This half of a two-part busbar trunking housing, 1270 mm long and 1,200 a year, closes the top and left side, clamps the conductor core, sheds its heat and carries 25 kA of earth fault for 1 s. From the core's middle, its toes bear 41 mm to the left, 44.5 to 48.5 above and below, and its top is 49 up; the lower half offers a heel 29 left and 65 to 69 below, and a strap whose inner face is 35 right. Each seam has eleven M6 screws of 7.5 kN, 55.5 below on the left (six from the left, five between them from the right) and 56.5 above on the right, the first 95 from the near end, the next eight at a pitch of 117.5 and the last two at 70; end flanges bolt to a face 49 left on M6 studs, 27.5 above and below and 11.5 from each end, and an M6 earth screw enters there, 50 from the far end and 10 up.

The part must be a cover, a spring clamp and a conductor over its whole length, so I extrude it in 6063-T6 and put all the shape into the section. Cover and left web are one piece with 3 mm walls, which saves a seam.

The lower edge of the web thickens to a 20 mm strap. The heel's middle is 11.5 mm from the screws and 20.5 from the toe, so a little over half of each screw's force reaches the core. The thickness also holds 12 mm of blind thread for the five screws from the right. Under the strap a 4 mm radius flute evens the metal's flow through the die.

A hollow deck under the cover carries a 10 mm rail, threaded for the right-hand screws, with a heel of its own for the other half's strap. The deck stops 1 mm above the core, so it puts no load on the insulation there. Jaws 8 mm thick meet the toes. After sawing, only holes and threads remain to be cut.

The part in build123d (millimetres):

```python
"""Upper housing. Top cover and left web in one extrusion. It lies on its top face, z = 0, turned over about its length:
its left side is at +x, and the core's middle at x = 0, z = 73."""

from build123d import *

SIDES = (-1, 1)  # near end, far end; fixed jaw, free jaw
WIDTH = 132
HEIGHT = 145
LENGTH = 1270
END = LENGTH / 2
WALL = 3
RECESS = 17
WEB_OUT = WIDTH / 2 - RECESS
WEB_IN = WEB_OUT - WALL
AXIS_Z = 72  # middle of the bars, up from the trunking's underside
DIE_R = 0.5  # corners of the extrusions
ROOT_R = 2.5  # where lips and covers leave a web
BAR_H = 95
WRAP_T = 0.5  # two layers of polyester film with their adhesive
WRAP_H = BAR_H + 2 * WRAP_T
LINER_T = WRAP_T
CORE_HALF = WRAP_H / 2 + 2 * LINER_T
DECK_Z = AXIS_Z - CORE_HALF  # the stack stands here
HEADROOM = 1  # the upper deck puts no load on the film
ROOF_Z = AXIS_Z + CORE_HALF + HEADROOM
DECK_T = 2.5
EDGE_DOWN = 9
EDGE_R = 2
BEAD_OUT, BEAD_H = 0.8, 4  # drip bead along the turned-down edges
EDGE_IN = WIDTH / 2 - WALL
LIP_Z = 6
NOSE_R = 1.5
LIP_GAP = 0.6  # between the left lip's nose and the bottom cover
SOLE_R = 50  # where that gap runs out
FLUTE_R = 4  # under the left strap: it evens the metal's flow through the die
JAW_T = 8
JAW_X = WEB_OUT - JAW_T
JAW_DZ = 42  # the jaws begin so far above and below the middle of the bars
HEEL_H = 4
SLIT = 2
STRAP_Z = DECK_Z - 1  # a strap is thick up to here, from the outer face of the nearer cover
LEFT_STRAP_T, RIGHT_STRAP_T = 20, 14  # the left one holds the tie screws' blind threads
RIGHT_RAIL_X = WEB_OUT - RIGHT_STRAP_T - SLIT
RAIL_T = 10
M6, M6_CORE, M6_CLEAR = 6, 5, 7  # clearance to ISO 273, coarse
SEAM_Z = 16.5  # from the outer face of the nearer cover
SEAM_COUNT = 6
SEAM_PITCH = 235  # from the near end; the last screw closes the row
SEAM_END_Y = END - 95
SEAM_Y = [*(n * SEAM_PITCH - SEAM_END_Y for n in range(SEAM_COUNT - 1)), SEAM_END_Y]
TIE_Y = [(a + b) / 2 for a, b in zip(SEAM_Y, SEAM_Y[1:])]
CLAMP_Y = sorted(SEAM_Y + TIE_Y)
TIE_X = WEB_OUT - LEFT_STRAP_T  # where their threads begin
TIE_THREAD, TIE_DRILLED = 12, 15
STUD_Y = 11.5  # a clinch stud needs this much web to the end
STUD_PITCH = 55
EARTH_STUDS = (-STUD_PITCH / 2, STUD_PITCH / 2)
EARTH_Y = END - 50
EARTH_DZ = 10
EARTH_CLEAR = 8  # in the web


def span(x0, x1, z0, z1, mode=Mode.ADD):
    """A rectangle between two widths and two heights, in the open sketch."""
    with Locations(((x0 + x1) / 2, (z0 + z1) / 2)):
        Rectangle(abs(x1 - x0), abs(z1 - z0), mode=mode)


def half_outline(deck, axis, edge, rail_x, strap_t):
    """What both halves have, in the open sketch: a cover on z = 0, a hollow deck with its rail at -x, and at +x a web up to that edge."""
    span(-WIDTH / 2, WIDTH / 2, 0, WALL)
    span(WEB_IN, WEB_OUT, 0, edge)
    span(-rail_x, WEB_IN, deck - DECK_T, deck)
    # Rail for the seam screws' threads; its bare heel bonds the halves and stops the squeeze of the foam seal between rail and strap
    span(-rail_x, RAIL_T - rail_x, 0, deck)
    span(-rail_x - SLIT, -rail_x, 0, WALL + HEEL_H)
    # Fixed jaw, free jaw and strap
    for way, root in zip(SIDES, (deck, edge)):
        tip = axis + way * JAW_DZ
        corners = [(WEB_IN, root), (JAW_X, root), (JAW_X, tip), (WEB_IN, tip - way * (JAW_T - WALL))]
        Polygon(*corners[::way], align=None)
    span(WEB_OUT - strap_t, WEB_OUT, HEIGHT - STRAP_Z, edge)


def round_corners(section, radii):
    """Rounds the corners at the places given by their own radii, and all the others by the die's."""
    fillet(section.vertices() - [section.vertices().sort_by_distance(at)[0] for at in radii], DIE_R)
    for at, radius in radii.items():
        fillet(section.vertices().sort_by_distance(at)[0], radius)


def housing_half(section, studs, strap_holes, rail_x, rail_threads):
    """A length of that section, with seats for the flange studs at these heights and the seam screws' holes at these places."""
    with BuildPart() as half:
        extrude(section, amount=END, both=True)
        with BuildSketch(Plane.YZ.offset(WEB_OUT)):
            with Locations([(y, HEIGHT - SEAM_Z) for y in strap_holes]):
                Circle(M6_CLEAR / 2)
            with Locations([(end * (END - STUD_Y), z) for end in SIDES for z in studs]):
                Circle(M6 / 2)
        extrude(amount=-WEB_OUT, mode=Mode.SUBTRACT)
        with BuildSketch(Plane.YZ.offset(-rail_x)):
            with Locations([(y, SEAM_Z) for y in rail_threads]):
                Circle(M6 / 2)
        extrude(amount=RAIL_T, mode=Mode.SUBTRACT)
    return half.part


axis, lip, sole = HEIGHT - AXIS_Z, HEIGHT - LIP_Z, HEIGHT - WALL
with BuildSketch(Plane.XZ) as section:
    # Turned-down edges with their beads
    span(EDGE_IN, WIDTH / 2, 0, EDGE_DOWN)
    with Locations((WIDTH / 2, EDGE_DOWN)):
        Polygon((0, 0), (0, -BEAD_H), (BEAD_OUT, BEAD_OUT - BEAD_H), (BEAD_OUT, 0), align=None)
    mirror(about=Plane.YZ)
    half_outline(HEIGHT - ROOF_Z, axis, sole, RIGHT_RAIL_X, LEFT_STRAP_T)
    # The lip's underside slopes clear of the bottom cover, so that the strap can rock on its heel
    Polygon((WEB_OUT, lip), (WIDTH / 2, lip), (WIDTH / 2, sole - LIP_GAP), (WEB_OUT, sole), align=None)
    with Locations((WEB_OUT - LEFT_STRAP_T / 2, sole)):
        Circle(FLUTE_R, mode=Mode.SUBTRACT)
    round_corners(section, {(WEB_OUT, WALL): ROOT_R, (WEB_OUT, lip): ROOT_R, (WIDTH / 2, lip): NOSE_R, (WEB_OUT, sole): SOLE_R,
                            (-WIDTH / 2, 0): EDGE_R, (WIDTH / 2, 0): EDGE_R})
with BuildPart() as half:
    add(housing_half(section.sketch, [axis - z for z in EARTH_STUDS], SEAM_Y, RIGHT_RAIL_X, CLAMP_Y))
    # Blind threads for the tie screws
    for d, deep in ((M6_CORE, TIE_DRILLED), (M6, TIE_THREAD)):
        with BuildSketch(Plane.YZ.offset(TIE_X)):
            with Locations([(y, HEIGHT - SEAM_Z) for y in TIE_Y]):
                Circle(d / 2)
        extrude(amount=deep, mode=Mode.SUBTRACT)
    with BuildSketch(Plane.YZ.offset(WEB_OUT)):
        with Locations((EARTH_Y, axis - EARTH_DZ)):
            Circle(EARTH_CLEAR / 2)
    extrude(amount=-WALL, mode=Mode.SUBTRACT)

result = half.part
```
